- The surface a thumb presses to close a hand-driven gripper. It rides on a metal lever and must never leave a gap that closes on skin.
- Datum: the lever's pivot, lever hanging straight down; y rearward, z up.
- Lever: 12 wide, rear face at y 2.5, reaching down to z −40, with M2 threads in that face at z −19 and −31.
- In use the lever stands 60° behind vertical when released and 12.8° when pressed.
- Grip: opening 16.2 wide, bounded by radii of 13.4 and 45.6 about the pivot. Its rear skin meets the outer arc 16° behind vertical.
- Thumb force at 37 mm from the pivot: about 74 N in use, 200 N at worst.
- Needed: 200 a year, without a mould.

A flat pad on the lever would open a wedge below it when released and shut it on the skin when pressed. So the key is a quadrant about the pivot. Its outer skirt lies on a 45 mm radius and slides past the grip with a constant 0.6 mm gap. Released, the lever stands at 60° and the grip's skin is at 16°, so the skirt must span 44° to reach it.

The shape is a thin hollow shell, which sintered PA12 gives without a mould. The skirt is 1.5 mm thick and the cheeks 1.35 mm, fitting over the 12 mm lever with 0.15 mm a side.

The thumb's face is 2 mm thick and lies flat on the lever. The lever reaches past the 37 mm point, so even 200 N goes straight into metal and the nylon is only squeezed. Two countersunk M2 screws hold it. The rims under the thumb are rounded by 2 mm.

CAD program (build123d, mm):

```python
"""Thumb key. A hollow quadrant about the trigger's pivot."""

import math
from typing import NamedTuple
from build123d import *

def polar(r, degrees, centre=(0, 0)):
    return (centre[0] + r * math.cos(math.radians(degrees)), centre[1] + r * math.sin(math.radians(degrees)))


class Holes(NamedTuple):
    """Like holes: the middles of their mouths, the way they go in, and how they are finished."""
    name: str
    mouths: list
    along: tuple
    d: float
    depth: float
    kind: str = "drill"  # drill, flat (flat floor), ream, tap or bore
    blind: bool = False
    sink: float = 0  # 90 degree countersink or lead-in, across


FORWARD = (0, -1, 0)
PITCH = {2: 0.4, 2.5: 0.45, 3: 0.5}
DRILL_POINT = 140
REAMING_STOCK = 0.2
TRIGGER_WIDTH = 12
TRIGGER_BACK = 2.5
KEY_WIDTH = 15
KEY_RADII = (14, 45)
KEY_FACE = 4.5
KEY_SKIRT = 44
KEY_SCREWS = (-19, -31)


def eased(face, *corners):
    """The face with its corners nearest to each (x, y, radius) rounded."""
    for x, y, radius in corners:
        face = face.fillet_2d(radius, [face.vertices().sort_by_distance((x, y, 0))[0]])
    return face


def outline(*corners):
    """A polygon through (x, y), or (x, y, radius) where the corner is rounded."""
    face = Face(Wire.make_polygon([c[:2] for c in corners]))
    return eased(face if face.normal_at().Z > 0 else -face, *(c for c in corners if len(c) > 2))


def turned(*profile):
    """The half section of a round piece, (radius, z), ready to revolve about z."""
    return Plane.XZ * outline(*profile)


def core_of(holes):
    """Diameter and depth of the drilled hole that a tap or reamer follows."""
    if holes.kind == "tap":
        return holes.d - PITCH[holes.d], holes.depth + 2 * PITCH[holes.d]
    if holes.kind == "ream":
        return round(holes.d - REAMING_STOCK, 1), holes.depth + 0.7
    return holes.d, holes.depth


def drill(*groups):
    """Cuts groups of holes out of the part that is being built."""
    for holes in groups:
        r, lead = holes.d / 2, max(holes.sink - holes.d, 0) / 2
        section = [(0, 0), (r + lead, 0), *([(r, lead)] if lead else []), (r, holes.depth), (0, holes.depth)]
        if holes.blind:
            core, depth = core_of(holes)
            pilot = [(core / 2, holes.depth), (core / 2, depth)] if core < holes.d else []
            section[-1:] = [*pilot, (0, depth + core / 2 / math.tan(math.radians(DRILL_POINT / 2)))]
        cutter = Solid.revolve(turned(*section), 360, Axis.Z)
        add([Plane(mouth, z_dir=holes.along) * cutter for mouth in holes.mouths], mode=Mode.SUBTRACT)


def ring_part(inner, outer, *bounds):
    """What lies between two radii and within that polygon."""
    with BuildSketch() as part:
        Circle(outer)
        Circle(inner, mode=Mode.SUBTRACT)
        add(outline(*bounds), mode=Mode.INTERSECT)
    return part.face()


near, far = KEY_RADII
plan = ring_part(near, far, (0, 0), polar(2 * far, 270 - KEY_SKIRT), (KEY_FACE, -2 * far), (KEY_FACE, 0))
with BuildPart() as key:
    extrude(Plane.YZ * eased(plan, (KEY_FACE, -far, 4)), KEY_WIDTH / 2, both=True)
    rims = key.edges().group_by(Axis.X)[0] + key.edges().group_by(Axis.X)[-1]
    fillet([e for e in rims if e.center().Y > KEY_FACE - 0.1 or math.hypot(e.center().Y, e.center().Z) > far - 3], 2)
    room = ring_part(1, far - 1.5, (-far, 0), (-far, -far), (TRIGGER_BACK, -far), (TRIGGER_BACK, 0))
    extrude(Plane.YZ * eased(room, (TRIGGER_BACK, -far, 2.2)), TRIGGER_WIDTH / 2 + 0.15, both=True, mode=Mode.SUBTRACT)
    drill(Holes("screws", [(0, KEY_FACE, z) for z in KEY_SCREWS], FORWARD, 2.4, KEY_FACE - TRIGGER_BACK, sink=4.6))

result = key.part
```
